Staff tread on the sloping plastic cover round the foot of a medical X-ray stand, and this part must keep the 3 mm cover from caving in under 1,200 N on one heel. Heights are from the floor and radii from the stand's axis. The part is glued to a steel plate whose top is at 15 mm. The cover's underside falls in a straight line from 119.5 mm at radius 210 to 64.8 mm at radius 375, and meets the rim's upright wall at radius 384; the rim ends 1 mm above the plate. A round pedestal fills the middle out to radius 210, and the heads of eight anchors lie between radii 313 and 337. Cleaning fluid may seep in. One goes into each of 150 stands a year.

The load is pure compression: 1,200 N on a heel of 60 × 60 mm is 0.33 MPa. At the ring's outer edge, over an anchor's hole, only some 1,270 mm² of foam lies under the heel; if that took the whole load, it would see 0.95 MPa. Rigid foam can carry that if its grade is chosen with margin, and a full ring supports the cover all the way round. Metal brackets would leave the thin cover unsupported between them.

The ring runs from radius 214 to 360, which clears the pedestal by 4 mm. Eight upright holes at radius 325, 48 mm wide at the foot and 41 at the top, clear the anchor heads by 11 and let a socket down to them. Its top follows the cover's slope about 0.5 mm below it. The cover thus goes on freely, and meets the foam after a very small deflection. The ring stands 101 mm high at its inner edge and 55 mm at its outer one.

A plain ring that stops inside the anchors, at radius 306, fails on the outer slope: from its top edge at radius 302 to the rim's wall at 384 the cover spans 82 mm unsupported. Even if twice the heel's width carries the load, the bending there is 1,200 / 120 / 4 × (82 − 30) = 130 N mm per mm, or 87 MPa in 3 mm of ABS, which yields at about 40. The ring therefore reaches out past the anchors; the 27 mm of slope left bare sees 0.33 × 27² / 8 = 30 N mm per mm, or about 20 MPa. Over a hole, with foam all round it, the cover sees about the same.

It is pressed in a mould that parts on the flat underside. The inner wall leans by 5 mm and the outer by 3 mm over their heights, about 3°, so that the ring releases. The pins for the holes stand on the mould's flat half and taper upward by the same angle.

CAD program (CadQuery, mm):

```python
"""Step ring. Rigid foam under the disc's slope, which is trodden on"""

import cadquery as cq

WALL = 3
DISC_R = 390
DISC_EDGE = 64
DISC_TOP = 126
DISC_FLAT = 200
PLATE_Z = (0, 15)
STEP_RING_R = (214, 360)  # out past the anchors, to leave little of the slope bare
ANCHOR_PCD = 650
ANCHOR_HOLE = (48, 40, 75)  # diameters at the foot and the far end, and a length that goes past the slope

(inner, outer), low = STEP_RING_R, PLATE_Z[1]
under = lambda r: DISC_TOP - WALL - 0.7 - (r - DISC_FLAT) * (DISC_TOP - DISC_EDGE) / (DISC_R - 3 - DISC_FLAT)
ring = (
    cq.Workplane("XZ")
    .polyline([(inner, low), (outer, low), (outer - 3, under(outer - 3)), (inner + 5, under(inner + 5))])
    .close()
    .revolve(360, (0, 0, 0), (0, 1, 0))
)

# room for the anchors' heads and a socket
anchor_hole = cq.Solid.makeCone(ANCHOR_HOLE[0] / 2, ANCHOR_HOLE[1] / 2, ANCHOR_HOLE[2])
anchor_holes = (
    cq.Workplane("XY", origin=(0, 0, low))
    .polarArray(ANCHOR_PCD / 2, 0, 360, 8)
    .eachpoint(lambda loc: anchor_hole.moved(loc))
)

result = ring.cut(anchor_holes)
```
